Air must pass from a flat duct down into a suction fan without leaking in at the joint.

- Above: the duct's flat underside, with a round hole of 26 mm.
- Below, on the same axis: the fan's flat inlet rim, 26 mm inside and 34 mm outside.
- The faces are 3 mm apart. The fan stands on rubber, and the gap can open by 0.5 mm as it shakes.
- The suction is 2,500 Pa. The air has already been filtered.
- Don't carry the fan's vibration into the duct.
- The part is stuck to the duct before the duct is lowered onto the fan.
- 200,000 a year, one per robot.

A soft ring that stays squeezed over the whole range of the gap is enough here. Foam does that and passes on little vibration.

It is 4.1 mm thick. In the 3 mm gap it is squeezed by 1.1 mm, or 27%. With the gap at 3.5 mm, 0.6 mm remains, or 15%, so it still seals.

The bore is 26 mm, the same as both openings, so it neither narrows the flow nor leaves a step. The outside is 35 mm, which covers the fan's 4 mm rim with 0.5 mm to spare for misplacement.

A flat ring with straight edges is cut from adhesive-backed sheet with a steel-rule die, and needs no mould.

The part in CadQuery (millimetres):

```python
"""Fan seal."""

import cadquery as cq

FAN_EYE = 26

FAN_SEAL = (FAN_EYE, FAN_EYE + 9, 4.1)


def ring(bore, outside, high):
    return cq.Workplane("XY").circle(outside / 2).circle(bore / 2).extrude(high)


result = ring(*FAN_SEAL)
```
